- Holds the fixed end of a cable chain inside a channel in a gantry's ram, which slides past by 1.6 m.
- Datum: carriage plate's top edge, back face, ram centreline; (across, up, forward) in mm.
- Plate: 30 mm thick, M8 threads in its edge at 43 and 78 across, 15 forward.
- Chain end: mounting face at 13 across; M6 threads 87.5 up, 175 and 255 forward.
- Cable clamp on the same face: M5 screws at 27 and 61 up, 92 forward.
- The channel runs from 115 to 295 forward; its wall lies at 24 across.
- The ram's rack fills 29 to 74 across, 80 to 110 forward.
- Load about 30 N from chain and lines, any direction.
- 30 a year.

The bracket must stand on the plate and reach a narrow channel behind a moving rack. One bend does it: a foot on the plate's edge and an upright blade 275 mm long, laser cut from 6.35 mm S235 and powder coated.

Only 11 mm lies between the chain's face and the channel wall. The blade leaves 4.6 mm, and the chain screws are countersunk so that no head uses it up. With 30 N sideways at the chain, 150 mm beyond the foot, the 90 mm high blade bends less than 0.1 mm.

The foot is cut off 65 mm from the plate's back face, 15 mm short of the rack. Past that point only the blade continues, 18 mm above the plate's top, and it passes the rack with more than 9 mm to spare. The clamp's M5 screws have their heads on that side, right beside the rack: button heads, 2.75 mm high, leave more than 6 mm.

The model, in FreeCAD:

```python
"""Chain anchor. A blade that reaches from the plate's top edge into the ram's channel.

From the brief's datum x runs across (to the right, looking forward), y up and z backward: what lies forward has a negative z.
"""

import math
import FreeCAD as App
import Part
from FreeCAD import Vector

FRONT = Vector(-1, 0, 0)
CLEAR = {5: 5.5, 6: 6.6, 8: 9}

COLUMN = 380
BEAM = 380
BEAM_X = -(COLUMN + BEAM) / 2
BEAM_FRONT = BEAM_X - BEAM / 2
RAIL_X = BEAM_FRONT + 60
PLATE_T = 30
PLATE_TOP = 3370
STAND_OFF = 110  # from the plate to the middle of a roller
PLATE_BACK = RAIL_X - STAND_OFF
PLATE_FRONT = PLATE_BACK - PLATE_T
RAM_RAIL_X = 95
RAM_X = PLATE_FRONT - STAND_OFF - RAM_RAIL_X
CHAIN_GAP = 1
CHAIN_SCREWS = (-40, 40)
LIFT_CHAIN_X, LIFT_CHAIN_Y, ANCHOR_Z = RAM_X + 20, -10, 3500
LIFT_CHAIN_PITCH, LIFT_CHAIN_HEIGHT = 85, 44
ANCHOR_T, ANCHOR_SCREWS = 6.35, [(PLATE_BACK - PLATE_T / 2, y) for y in (43, 78)]
TOOL_CLAMP_SCREWS = (-17, 17)
ANCHOR_CLAMP = (PLATE_FRONT - 62, PLATE_TOP + 44)


def drill(part, holes):
    """Cuts the holes in the part."""
    for kind, d, depth, at, along in holes:  # kind: drill or sink (d is the screw's)
        r = (CLEAR[d] if kind == "sink" else d) / 2
        part = part.cut(Part.makeCylinder(r, depth, at, along))
        if kind == "sink":
            part = part.cut(Part.makeCone(1.125 * d, r, 1.125 * d - r, at, along))
    return part


def bent_section(x0, x1, y1, t, r):
    """An L-shaped sheet section with its outer corner at (x0, 0), thickness t and inside radius r."""
    outer = r + t
    xc = x0 + outer
    k = math.sqrt(0.5)
    foot = Part.makePolygon([Vector(xc, 0, 0), Vector(x1, 0, 0), Vector(x1, t, 0), Vector(xc, t, 0)])
    inside = Part.Arc(Vector(xc, t, 0), Vector(xc - k * r, outer - k * r, 0), Vector(x0 + t, outer, 0))
    blade = Part.makePolygon([Vector(x0 + t, outer, 0), Vector(x0 + t, y1, 0), Vector(x0, y1, 0), Vector(x0, outer, 0)])
    outside = Part.Arc(Vector(x0, outer, 0), Vector(xc - k * outer, outer - k * outer, 0), Vector(xc, 0, 0))
    return Part.Face(Part.Wire(foot.Edges + [inside.toShape()] + blade.Edges + [outside.toShape()]))


ANCHOR_FACE = LIFT_CHAIN_Y + LIFT_CHAIN_HEIGHT / 2 + CHAIN_GAP
ANCHOR_BORES = [("sink", 6, ANCHOR_T + 1, Vector(ANCHOR_FACE + ANCHOR_T, ANCHOR_Z - LIFT_CHAIN_PITCH / 2 - PLATE_TOP, LIFT_CHAIN_X + s - PLATE_BACK), FRONT) for s in CHAIN_SCREWS]
ANCHOR_BORES += [("drill", CLEAR[5], ANCHOR_T + 1, Vector(ANCHOR_FACE + ANCHOR_T, ANCHOR_CLAMP[1] + s - PLATE_TOP, ANCHOR_CLAMP[0] - PLATE_BACK), FRONT) for s in TOOL_CLAMP_SCREWS]

length = PLATE_BACK - LIFT_CHAIN_X + 60
section = bent_section(ANCHOR_FACE, ANCHOR_SCREWS[1][1] + 15, ANCHOR_Z - PLATE_TOP - 22, ANCHOR_T, 8)
p = section.extrude(Vector(0, 0, -length))
p = p.cut(Part.makeBox(200, 36, length - 65, Vector(-100, -18, -length)))
for x, y in ANCHOR_SCREWS:
    p = p.cut(Part.makeCylinder(CLEAR[8] / 2, ANCHOR_T, Vector(y, 0, x - PLATE_BACK), Vector(0, 1, 0)))
p = drill(p, ANCHOR_BORES)

result = p.removeSplitter()
Part.show(result)
```
